Needed: 30,000 a year of the outermost sprocket of a bicycle cassette, with 12 teeth for a chain of 12.7 mm pitch, 7.75 mm rollers and 2.18 mm inner width that pulls with 1,800 N in wet and grit. From the outer face of the 14-tooth sprocket below, flat to 41 mm diameter, its teeth are centred at 3.45 mm, a 36 mm washer 0.15 mm thick bears on it at 4.35 mm, and the hub's splines end at 2.75 mm. Those splines, 34.5 mm over the tips and 32.2 mm at the roots, take nine keys 19° wide every 40° anticlockwise from 257°, the first reaching 273.5°, with a tooth at 21.5°. A 40 mm lockring flange tightens clockwise over the washer; this sprocket must catch its thirty notches, 0.25 mm deep outside 37.2 mm diameter with slopes of 2.5 and 1.1 mm, so that it cannot creep back.

With 12 teeth the roller seats lie at a radius of 20.6 mm, which leaves 3.2 mm of steel outside the 34.9 mm spline grooves. The hub reaches only 2.75 mm into the part. The keys therefore run through both the 1.8 mm plate and a 38 mm collar, 2.55 mm high, that sets the gap. At 1,800 N × 24.5 mm = 44 N m they bear with about 112 MPa.

Thirty ratchet teeth, 0.25 mm high, stand on the outer face between 37.2 and 40 mm diameter. They clear the washer's edge by 0.6 mm and reach 0.1 mm past its thickness into the flange. The long ramp meets the flange as it tightens, and the short back resists undoing.

I use 16MnCr5, case-hardened against wear and nickel plated. The blank is 5 mm plate, which has room for collar, plate and ratchet. The collar is turned, the splines broached, and the ratchet and chain teeth milled.

CAD program (CadQuery, mm):

```python
"""Sprocket 12T, outer face up.

z = 0 is the inner face of the toothed plate, 2.55 mm above the outer face of the 14-tooth sprocket.
"""

import cadquery as cq
from math import atan2, cos, degrees, hypot, pi, radians, sin, sqrt, tan

CHAIN_PITCH = 12.7
PLATE, GAP = 1.8, 2.55
STEP = PLATE + GAP
ROOT_DROP, SEAT_R, SEAT_PLAY = 3.9, 4.0, 0.8  # for rollers of 7.75
FLANK_ANGLE, TIP_R = 23, 0.7
BEVEL_ANGLE, BEVEL_SHORT = 30, 0.9
TEETH, FIRST_TOOTH, TIP_RISE = 12, 21.5, 1.1
BOSS_D = 38
COLLAR_R = 0.6
SPLINE_MAJOR = 34.9
SPLINE_MINOR = 32.6
SPLINES = 9
KEY_ANGLE = 19
INDEX_ANGLE = 257
KEY_ROOT_R = 0.4
INDEX_EXTRA = 7  # one wider key times the stack
FLANGE_D = 40
SERRATIONS = 30
SERRATION_BORE = 37.2
SERRATION_H = 0.25
SERRATION_RAMP = 2.5
SERRATION_BACK = 1.1

PITCH_RADIUS = CHAIN_PITCH / 2 / sin(pi / TEETH)
TIP_RADIUS = PITCH_RADIUS + TIP_RISE


def polar(radius, angle):
    return radius * cos(radians(angle)), radius * sin(radians(angle))


def tooth_angle(tooth):
    return FIRST_TOOTH + tooth * 360 / TEETH


def toothed_plate():
    """Round roller seats with straight flanks up to short, flat tips."""
    slope, root = radians(FLANK_ANGLE), PITCH_RADIUS - ROOT_DROP
    foot = SEAT_PLAY / 2 + SEAT_R * tan((pi / 2 - slope) / 2)
    ahead = root * cos(slope) + foot * sin(slope)
    flank = sqrt(ahead**2 + TIP_RADIUS**2 - root**2 - foot**2) - ahead
    x, y = root + flank * cos(slope), foot + flank * sin(slope)
    gap = [(x, -y), (root, -foot), (root, foot), (x, y)]
    outline = [
        polar(hypot(px, py), tooth_angle(k + 0.5) + degrees(atan2(py, px)))
        for k in range(TEETH)
        for px, py in gap
    ]
    return (
        cq.Workplane("XY")
        .polyline(outline)
        .close()
        .extrude(PLATE)
        .edges("|Z")
        .filter(lambda e: hypot(e.Center().x, e.Center().y) < PITCH_RADIUS)
        .fillet(SEAT_R)
        .edges("|Z")
        .filter(lambda e: hypot(e.Center().x, e.Center().y) > PITCH_RADIUS)
        .fillet(TIP_R)
    )


def spline_bore():
    major, minor = SPLINE_MAJOR / 2, SPLINE_MINOR / 2
    pitch = 360 / SPLINES
    bore = cq.Workplane("XY", origin=(0, 0, -STEP)).moveTo(
        *polar(major, INDEX_ANGLE - KEY_ANGLE / 2)
    )
    for k in range(SPLINES):
        key = INDEX_ANGLE + k * pitch
        start = key - KEY_ANGLE / 2
        end = key + KEY_ANGLE / 2 + (INDEX_EXTRA if k == 0 else 0)
        following = start + pitch
        bore = (
            bore.lineTo(*polar(minor, start))
            .threePointArc(polar(minor, (start + end) / 2), polar(minor, end))
            .lineTo(*polar(major, end))
            .threePointArc(polar(major, (end + following) / 2), polar(major, following))
        )
    return (
        bore.close()
        .extrude(2 * STEP)
        .edges("|Z")
        .filter(lambda e: hypot(e.Center().x, e.Center().y) > (major + minor) / 2)
        .fillet(KEY_ROOT_R)
    )


def tip_bevel():
    """The ring that takes the edge off the tooth tips, on the inner face."""
    start, end = TIP_RADIUS - BEVEL_SHORT, TIP_RADIUS + 1
    return (
        cq.Workplane("XZ")
        .polyline([(start, 0), (end, (end - start) * tan(radians(BEVEL_ANGLE))), (end, 0)])
        .close()
        .revolve(360, (0, 0), (0, 1))
    )


def collared_sprocket():
    boss = cq.Workplane("XY").circle(BOSS_D / 2).extrude(-GAP)
    return (
        toothed_plate()
        .cut(tip_bevel())
        .union(boss)
        .edges("%CIRCLE")
        .edges(cq.selectors.NearestToPointSelector((0, 0, 0)))
        .fillet(COLLAR_R)
        .cut(spline_bore())
    )


def serration():
    """One ratchet tooth with its crest along +x."""
    inner, outer = SERRATION_BORE / 2, FLANGE_D / 2
    return (
        cq.Workplane("YZ", origin=(inner, 0, 0))
        .polyline([(-SERRATION_BACK, 0), (SERRATION_RAMP, 0), (0, SERRATION_H)])
        .close()
        .extrude(outer - inner)
    )


blank, tooth = collared_sprocket(), serration().val()
serrations = (
    cq.Workplane("XY", origin=(0, 0, PLATE))
    .polarArray(0, 0, 360, SERRATIONS)
    .eachpoint(lambda loc: tooth.moved(loc))
)

result = blank.union(serrations)
```
